A nylon cam lever swings between two nylon cheeks and needs a permanent pivot, fitted from one side at a hand bench with a small press.

Measured from the outside of the first cheek along the pivot:
- first cheek from 0 to 2.4 mm, hole 4.95 mm;
- lever, 13.8 mm wide, somewhere between 2.4 and 16.6 mm, hole 4.95 mm;
- second cheek from 16.6 to 19 mm, hole 3.55 mm.

The lever must stay free to turn after fitting, so the cheeks may not be squeezed onto it. The cam loads the lever with up to 520 N across the pivot, shared by both cheeks. The ends may stand out 1.5 mm at most, as the whole device is limited to 25 mm in width. It works indoors from −40 to 100 °C, and 60,000 are needed a year.

The danger is that closing the rivet pinches the lever. I therefore give it a 4.8 mm shoulder, 16.6 mm long, which ends against the inner face of the second cheek. The press squeezes only that cheek, between shoulder and rolled tail, and the lever keeps its 0.4 mm of side play.

Beyond the shoulder the tail is 3.4 mm. Each cheek takes 260 N; the tail's 9.1 mm² sees 29 MPa in shear, and the nylon under it 260 / (3.4 × 2.4) = 32 MPa.

The tail's end is bored 2.5 mm, so a light press can roll it out to 5 mm. The bore reaches only 0.6 mm into the cheek, with a short cone at its end, so the loaded section stays solid. The domed head is 6 mm across and 1.2 mm high, and the rolled end stands out 0.5 mm.

Soft C10C rolls over without cracking. It is cold headed and nickel-plated.

CAD program (FreeCAD, mm):

```python
"""Pivot rivet. Head on z = 0, the outside of the first cheek; the shank runs down from there, so the brief's distances are -z. The shoulder keeps the cheeks off the lever. tube: how far the tail stands out of the second cheek before it is rolled over; 0 draws it rolled."""

import math

import FreeCAD as App
import Part
from FreeCAD import Vector

WIDTH = 19
RIVET_D, SHOULDER, HEAD_D, HEAD_H = 4.8, 16.6, 6, 1.2
TAIL_D, BORE_D, BORE_L, ROLL_D, ROLL_T = 3.4, 2.5, 0.6, 5, 0.5  # shouldered tail
tube = 0

shoulder, end = -SHOULDER, -WIDTH - (tube or ROLL_T)
roll = [(TAIL_D / 2, end)] if tube else [(TAIL_D / 2, -WIDTH), (ROLL_D / 2, -WIDTH), (ROLL_D / 2, end + 0.25), (ROLL_D / 2 - 0.25, end)]
points = [(HEAD_D / 2, 0.3), (HEAD_D / 2, 0), (RIVET_D / 2, 0), (RIVET_D / 2, shoulder), (TAIL_D / 2, shoulder), *roll,
          (BORE_D / 2, end), (BORE_D / 2, BORE_L - WIDTH), (0, BORE_L + 0.5 - WIDTH), (0, HEAD_H)]
points = [Vector(x, 0, z) for x, z in points]

# domed head, level at the axis
rise = HEAD_H - 0.3
dome_r = ((HEAD_D / 2) ** 2 + rise ** 2) / (2 * rise)
half = math.asin(HEAD_D / 2 / dome_r) / 2
middle = Vector(dome_r * math.sin(half), 0, HEAD_H - dome_r * (1 - math.cos(half)))
dome = Part.Arc(points[-1], middle, points[0]).toShape()

profile = Part.Wire(Part.makePolygon(points).Edges + [dome])
rivet = Part.Face(profile).revolve(Vector(0, 0, 0), Vector(0, 0, 1), 360)

result = rivet
Part.show(result)
```
